Close the top of a 23 g toy quadcopter (100,000 a year; x forward, y left from its centre, z from the floor) on a lower shell ending at z 22.3: rim 66 × 75, corners R9.5; housing 10.5 wide, wings to y ±18.3, hollowed R15.25 about (±17, ±20.5), with diagonal lead notches to close, 9.4 wide narrowing to 4.4 at z 18.1. Rotors at (±16.8, ±21) sweep R13.5 below z 25.4 and need air, but no 10 mm probe may pass; 1.4 mm thread-forming screws reach z 24.6 at (0, ±16.1), (0, ±35.4), (±30.9, ±6.5), (±28.3, ±33.6), through 2.6 sockets floored at z 21.5. In 2 m falls, hold the board (top z 23.9) at (±3.9, 0) and y ±13, the switch (top z 25.3, x −30.3) and an 8 mm nose lens (flange back x 31.1); clear the tail's lever (2.9 sweep), 4.2 socket and lamp (y −3.65).

The shell must pass air, stop fingers and survive falls at low mass. I mould it in PA6, which fills thin bars and bends before it breaks.

Over the rotors lies a lattice of 0.8 mm bars with 7.9 mm clear between them. Its underside at z 26.5 leaves 1.1 mm above the rotors. The rim is 0.7 mm thick and the housing's roof 0.6 mm. The side windows are notches open at the seam, so the mould needs no slides.

Twelve 2.9 mm bosses take the screws, with 3.1 mm of thread each. Webs tie the ten outer bosses to the rim. Each boss ends in a 2.4 mm spigot that centres in its socket, and four tapered tongues fill the lead notches with 0.2 mm of play.

Ribs from the roof end on the board at z 23.9 and on the switch at z 25.3. Those at x ±3.9 stand over the points to be held, so a blow from below does not bend the board. Two more ribs back the lens's flange.

The model, in build123d:

```python
"""Upper shell."""

import functools
import math
from build123d import *

LENGTH, WIDTH, CORNER_R = 66, 75, 9.5
BOTTOM, SEAM, TOP = 16.5, 22.3, 27.3
WALL, RIM_T = 0.8, 0.7
CEILING = TOP - WALL
FLANGE, EDGE_R = 1.7, 0.5
INSIDE_R = 0.3  # where walls meet floors
DRAFT = 1
RIB_DRAFT = 0.75
LEAST_DRAFT = 0.55
SHUT_DRAFT = 3
UP, DOWN = 1, -1
QUADRANTS = [(1, 1), (1, -1), (-1, -1), (-1, 1)]  # front left, front right, rear right, rear left
WINDOW_W, WINDOW_R, WINDOW_LOW, WINDOW_HIGH = 9.2, 1.7, 18.6, 26
WINDOW_PITCH, FRONT_WINDOW_Y = 14.5, 12.7
NODE_X, NODE_Y = 5.6, 7
BAR_W, BAR_R, NODE_R = 0.8, 0.35, 0.4
BAR_ANGLE = math.degrees(math.atan2(NODE_Y, NODE_X))
SPINE_W, WELL_X, WELL_R = 10.5, 17, 15.25
WELL_Y = SPINE_W / 2 + WELL_R
WING_Y, WING_R = 18.3, 1.4
ROOM_Y = {UP: 15.2, DOWN: 14.2}  # hollow as far as each shell's inner bosses
HOUSING_WALL, PLATE_R = 0.7, 0.3
PLATE_T = 0.6  # the housing's floor and roof, and the rim's flanges
FLOOR, ROOF = BOTTOM + PLATE_T, TOP - PLATE_T
PLATE = {UP: ROOF, DOWN: FLOOR}
TONGUE_W = 9
TONGUE_TIP_W = 4
TONGUE_LOW = 18.3
BAY_LOW = 3.5
BAY_WALL = 0.6
LEAD_IN = 0.3
ARM_SLOTS = [(13, 16), (18.4, 21.4)]
PILOT_D = 1.1
UPPER_BOSS_D = 2.9
TIE_W = 2  # webs join the upper bosses fully to the walls beside them
SPIGOT_D = 2.4
SPIGOT_H = 0.8
SCREW_INSET = 2.1
CORNER_SCREW, END_SCREW_Y, WING_SCREW_Y = (28.3, 33.6), 6.5, 16.1
CASE_SCREWS = [
    *[(0, j * WING_SCREW_Y) for j in (1, -1)],
    *[(0, j * (WIDTH / 2 - SCREW_INSET)) for j in (1, -1)],
    *[(i * (LENGTH / 2 - SCREW_INSET), j * END_SCREW_Y) for i, j in QUADRANTS],
    *[(i * CORNER_SCREW[0], j * CORNER_SCREW[1]) for i, j in QUADRANTS],
]
LENS_D = 8
LENS_PLAY = 0.1
LENS_FLANGE_T = 1
LENS_NECK = WALL + LENS_PLAY
LENS_BACK = LENGTH / 2 - LENS_NECK - LENS_FLANGE_T
LENS_RIB_GAP, LENS_RIB_T = 5.8, 1  # ribs of both shells behind the flange take a knock on the lens
CELL_H = 18
CELL_Z = BAY_LOW + BAY_WALL
CUSHION_GAP = 1
CUSHIONS = [(3.9, 0), (-3.9, 0)]  # foam between the cell and the board, each straight under a rib of the upper shell
BOARD_T = 0.8
BOARD_Z = CELL_Z + CELL_H + CUSHION_GAP
BOARD_TOP = BOARD_Z + BOARD_T
HOLD_T = 0.7
HOLD_L = 4.5
REST_Y = 12.2
RISER_R = 8.9  # from the centre along a diagonal; the tongues' wedges start here
SWITCH_H = 1.4
SWITCH_X = -30.3
LEVER_W = 1.4
LEVER_TRAVEL = 1.5
SOCKET_W = 4.2
PORT_PLAY = 0.2
PORT_W = SOCKET_W + 3 * PORT_PLAY
CHARGE_LAMP_Y, CHARGE_WINDOW_W = -3.1, 1.1


def level(z, way=UP):
    """The horizontal plane at z, facing up or down."""
    return Plane((0, 0, z), x_dir=(1, 0, 0), z_dir=(0, 0, way))


def slope(angle):
    return math.tan(math.radians(angle))


def face_of(side):
    return TOP if side == UP else BOTTOM


def end_face(body, side):
    """The highest or the lowest face."""
    return body.faces().sort_by(Axis.Z)[-1 if side == UP else 0]


def post(d, start, end, draft=DRAFT):
    """A round boss or core pin that narrows from start to end."""
    with BuildPart() as cone:
        with BuildSketch(level(start, UP if end > start else DOWN)):
            Circle(d / 2)
        extrude(amount=abs(end - start), taper=draft)
    return cone.part


def pilot(mouth, end):
    """The hole in which a screw forms its thread, at its size halfway down."""
    return post(PILOT_D + abs(end - mouth) * slope(RIB_DRAFT), mouth, end, RIB_DRAFT)


def web(x0, x1, width, start, end, draft=DRAFT, radius=0):
    """A rib or core blade along x that narrows from start to end."""
    with BuildPart() as prism:
        with BuildSketch(level(start, UP if end > start else DOWN)) as plan:
            with Locations(((x0 + x1) / 2, 0)):
                Rectangle(x1 - x0, width)
            if radius:
                fillet(plan.vertices(), radius)
        extrude(amount=abs(end - start), taper=draft)
    return prism.part


def notch(width, end, radius):
    """Outline of an opening that is widest at the seam and reaches up or down to end."""
    half = width / 2 - abs(end - SEAM) * slope(SHUT_DRAFT)
    with BuildSketch() as outline:
        corners = [(-width / 2, SEAM), (width / 2, SEAM), (half, end), (-half, end)]
        Polygon(*(corners if end > SEAM else corners[::-1]), align=None)
        fillet([v for v in outline.vertices() if abs(v.Y - end) < 0.01], radius)
    return outline.sketch


@functools.cache
def cage_body(side):
    """The space that one shell's rim encloses."""
    with BuildPart() as body:
        add(web(-LENGTH / 2, LENGTH / 2, WIDTH, SEAM, face_of(side), radius=CORNER_R))
        fillet(end_face(body, side).edges(), EDGE_R)
    return body.part


def windows(side):
    """One shell's half of the sixteen windows, in pairs straight through the cage."""
    window = notch(WINDOW_W, WINDOW_HIGH if side == UP else WINDOW_LOW, WINDOW_R)
    with BuildPart() as lengthwise:
        with BuildSketch(Plane.YZ):
            with Locations(*[(j * (FRONT_WINDOW_Y + k * WINDOW_PITCH), 0) for j in (1, -1) for k in (0, 1)]):
                add(window)
        extrude(amount=LENGTH, both=True)
    with BuildPart() as crosswise:
        with BuildSketch(Plane.XZ):
            with GridLocations(WINDOW_PITCH, 0, 4, 1):
                add(window)
        extrude(amount=WIDTH, both=True)
    return lengthwise.part, crosswise.part


def make_rim(side):
    """Half of the rim, with its flange and its windows."""
    with BuildPart() as room:
        add(web(RIM_T - LENGTH / 2, LENGTH / 2 - RIM_T, WIDTH - 2 * RIM_T, SEAM, PLATE[side], radius=CORNER_R - RIM_T))
        fillet(end_face(room, side).edges(), INSIDE_R)
    with BuildPart() as rim:
        add(cage_body(side))
        add(room.part, mode=Mode.SUBTRACT)
        with BuildSketch(level(SEAM, side)):
            RectangleRounded(LENGTH - 2 * FLANGE, WIDTH - 2 * FLANGE, CORNER_R - FLANGE)
        extrude(amount=TOP - BOTTOM, mode=Mode.SUBTRACT)
        for row in windows(side):
            add(row, mode=Mode.SUBTRACT)
    return rim.part


@functools.cache
def make_lattice():
    """Two crossing sets of round-backed bars, standing on z = 0."""
    columns, rows = math.ceil(LENGTH / 2 / NODE_X), math.ceil(WIDTH / 2 / NODE_Y) - 1
    half_x = NODE_X - BAR_W / 2 / math.sin(math.radians(BAR_ANGLE))
    half_y = half_x * NODE_Y / NODE_X
    with BuildSketch() as diamond:
        Polygon((half_x, 0), (0, half_y), (-half_x, 0), (0, -half_y))
        fillet(diamond.vertices(), NODE_R)
    with BuildSketch() as housing:  # the bars end in its walls
        Rectangle(LENGTH, 2 * WING_SCREW_Y)
        add(wells(HOUSING_WALL - PLATE_R / 2), mode=Mode.SUBTRACT)
    with BuildPart() as lattice:
        with BuildSketch():
            Rectangle(2 * (columns + 2) * NODE_X, 2 * (rows + 2) * NODE_Y)
            with Locations(*[(i * NODE_X, j * NODE_Y) for i in range(columns + 1) for j in range(rows + 1) if (i + j) % 2]):
                add(diamond.sketch, mode=Mode.SUBTRACT)
        extrude(amount=WALL)
        fillet([edge for opening in end_face(lattice, UP).inner_wires() for edge in opening.edges()], BAR_R)
        with BuildSketch(level(-WALL)):
            RectangleRounded(LENGTH - 2 * RIM_T, WIDTH - 2 * RIM_T, CORNER_R - RIM_T)
            Rectangle(LENGTH, WIDTH, align=Align.MIN, mode=Mode.INTERSECT)
            add(housing.sketch, mode=Mode.SUBTRACT)
        extrude(amount=3 * WALL, mode=Mode.INTERSECT)
        mirror(about=Plane.XZ)
        mirror(about=Plane.YZ)
    return lattice.part


def wells(grow):
    """Plan of the four rotor wells, which open outward."""
    with BuildSketch() as plan:
        with GridLocations(2 * WELL_X + LENGTH, 2 * WELL_Y + WIDTH, 2, 2):
            RectangleRounded(LENGTH + 2 * (WELL_R + grow), WIDTH + 2 * (WELL_R + grow), WELL_R + grow)
    return plan.sketch


def make_housing(side):
    """Half of the housing: a deck, and walls that thin toward the seam."""
    deck = face_of(side) - side * WALL
    height = abs(deck - SEAM)
    with BuildPart() as room:
        add(web(WALL - LENGTH / 2, LENGTH / 2 - WALL, 2 * ROOM_Y[side], SEAM, PLATE[side]))
        extrude(level(PLATE[side], -side) * wells(HOUSING_WALL), amount=abs(PLATE[side] - SEAM), taper=LEAST_DRAFT, mode=Mode.SUBTRACT)
        if side == UP:
            fillet(end_face(room, side).edges(), INSIDE_R)
    with BuildPart() as housing:
        add(web(WALL / 2 - LENGTH / 2, LENGTH / 2 - WALL / 2, 2 * WING_Y, deck, SEAM, RIB_DRAFT))
        extrude(level(SEAM, side) * wells(height * slope(LEAST_DRAFT)), amount=height, taper=LEAST_DRAFT, mode=Mode.SUBTRACT)
        fillet([e for e in housing.edges() if abs(e.center().Y) > WING_Y - 0.5 and abs(e.tangent_at().Z) > 0.9], WING_R)
        extrude(end_face(housing, side), amount=WALL)
        if side == UP:
            fillet(housing.edges().group_by(Axis.Z)[-1], PLATE_R)
        add(room.part, mode=Mode.SUBTRACT)
    return housing.part


def tongue_outline(play=0):
    """A wedge across the housing's wall, drawn along +x and later turned onto the diagonal of a lead notch."""
    with BuildPart() as wedge:
        with BuildSketch(Plane.YZ.offset(RISER_R)):
            wide, tip = TONGUE_W / 2 + play, TONGUE_TIP_W / 2 + play
            root = wide + (TOP - SEAM) * slope(SHUT_DRAFT)
            Polygon((-root, TOP), (-wide, SEAM), (-tip, TONGUE_LOW - play), (tip, TONGUE_LOW - play), (wide, SEAM), (root, TOP), align=None)
        extrude(amount=ARM_SLOTS[0][0] - RISER_R + WALL)
    return wedge.part


def make_tongues():
    """Thicker strips of the upper walls run on past the seam and close the notches through which the motor leads are laid."""
    root, tip = ((CEILING - z) * slope(LEAST_DRAFT) for z in (SEAM, TONGUE_LOW))
    with BuildPart() as ring:
        with BuildSketch(Plane.XZ):
            inner, outer = WELL_R, WELL_R + WALL
            Polygon((inner + PLATE_R, ROOF), (inner + PLATE_R, SEAM), (inner + root, SEAM), (inner + tip, TONGUE_LOW), (outer - tip, TONGUE_LOW), (outer, ROOF), align=None)
        revolve(axis=Axis.Z)
    with BuildPart() as tongues:
        with Locations((WELL_X, WELL_Y)):
            add(ring.part)
        add(tongue_outline(), rotation=(0, 0, BAR_ANGLE), mode=Mode.INTERSECT)
        mirror(about=Plane.XZ)
        mirror(about=Plane.YZ)
    return tongues.part


def make_lens_seat():
    with BuildPart() as seat:
        with BuildSketch(Plane.YZ.offset(LENS_BACK)):
            with Locations((0, SEAM)):
                Circle(LENS_D / 2)
        extrude(amount=LENS_FLANGE_T + 2 * LENS_NECK)
    return seat.part


def make_lens_ribs(side):
    """Two ribs behind the lens's flange, chamfered to lead it in."""
    with BuildPart() as rib:
        add(web(LENS_RIB_GAP / 2, SPINE_W / 2 - LENS_PLAY, LENS_RIB_T, PLATE[side], SEAM, RIB_DRAFT))
        chamfer(end_face(rib, -side).edges().filter_by(Axis.X), LEAD_IN)
    return [Location((LENS_BACK - LENS_PLAY / 2 - LENS_RIB_T / 2, 0), turn) * rib.part for turn in (90, -90)]


def make_tail_port(width, end, y=0):
    with BuildPart() as port:
        with BuildSketch(Plane.YZ.offset(-LENGTH / 2 - WALL)):
            with Locations((y, 0)):
                add(notch(width, end, PORT_PLAY))
        extrude(amount=FLANGE + WALL)
    return port.part


def make_ties():
    """Webs from the upper bosses into the rim, under its flange; at the spine's ends they fill the corner to its wall."""
    reach, half = SCREW_INSET - RIM_T / 2, TIE_W / 2
    outward = math.degrees(math.atan2(CORNER_SCREW[1] - WIDTH / 2 + CORNER_R, CORNER_SCREW[0] - LENGTH / 2 + CORNER_R))
    spine = (SPINE_W - HOUSING_WALL) / 2 - END_SCREW_Y
    with BuildPart() as ties:
        with Locations(Location((0, WIDTH / 2 - SCREW_INSET), 90), Location(CORNER_SCREW, outward)):
            add(web(0, reach, TIE_W, ROOF, SEAM, RIB_DRAFT))
        with BuildSketch(level(CEILING)) as corner:
            with Locations((LENGTH / 2 - SCREW_INSET, END_SCREW_Y)):
                Polygon((-half, spine), (reach, spine), (reach, half), (0, half), (-half, 0), align=None)
        extrude(corner.sketch, amount=SEAM - CEILING, taper=RIB_DRAFT)
        extrude(corner.sketch, amount=TOP - CEILING, taper=SHUT_DRAFT)
        mirror(about=Plane.XZ)
        mirror(about=Plane.YZ)
    return ties.part


with BuildPart() as shell:
    add([make_rim(UP), make_housing(UP)])
    with Locations(*CASE_SCREWS):
        add([post(UPPER_BOSS_D, CEILING, SEAM, RIB_DRAFT), post(UPPER_BOSS_D, CEILING, TOP, SHUT_DRAFT)])
    add(make_ties())
    add(cage_body(UP), mode=Mode.INTERSECT)

    # Spigots and tongues locate it on the lower shell
    add(make_tongues())
    with Locations(*CASE_SCREWS):
        add(post(SPIGOT_D, SEAM, SEAM - SPIGOT_H, SHUT_DRAFT))
        add(pilot(SEAM - SPIGOT_H, CEILING), mode=Mode.SUBTRACT)

    # Lens seat; openings for the switch lever, the charging socket and the charge lamp
    add(make_lens_seat(), mode=Mode.SUBTRACT)
    add(make_tail_port(LEVER_W + LEVER_TRAVEL + 4 * PORT_PLAY, BOARD_TOP + SWITCH_H + PORT_PLAY), mode=Mode.SUBTRACT)
    add(make_tail_port(PORT_W, BOARD_Z + PORT_PLAY), mode=Mode.SUBTRACT)
    add(make_tail_port(CHARGE_WINDOW_W, BOARD_Z + PORT_PLAY, CHARGE_LAMP_Y - CHARGE_WINDOW_W / 2), mode=Mode.SUBTRACT)

    # Ribs behind the lens, on the board over the cell's cushions and over the lower shell's rests at y ±13, and on the switch; lattice
    add(make_lens_ribs(UP))
    with Locations(*[Location(at, 90) for at in CUSHIONS]):
        add(web(-HOLD_L / 2, HOLD_L / 2, HOLD_T, ROOF, BOARD_TOP, RIB_DRAFT))
    with Locations(Rot(0, 0, 90), Rot(0, 0, -90)):
        add(web(REST_Y, ROOM_Y[UP], HOLD_T, ROOF, BOARD_TOP, RIB_DRAFT))
    with Locations(Location((SWITCH_X, 0), 90)):
        add(web(-HOLD_L / 2, HOLD_L / 2, HOLD_T, ROOF, BOARD_TOP + SWITCH_H, RIB_DRAFT))
    with Locations(level(CEILING)):
        add(make_lattice())

result = shell.part
```
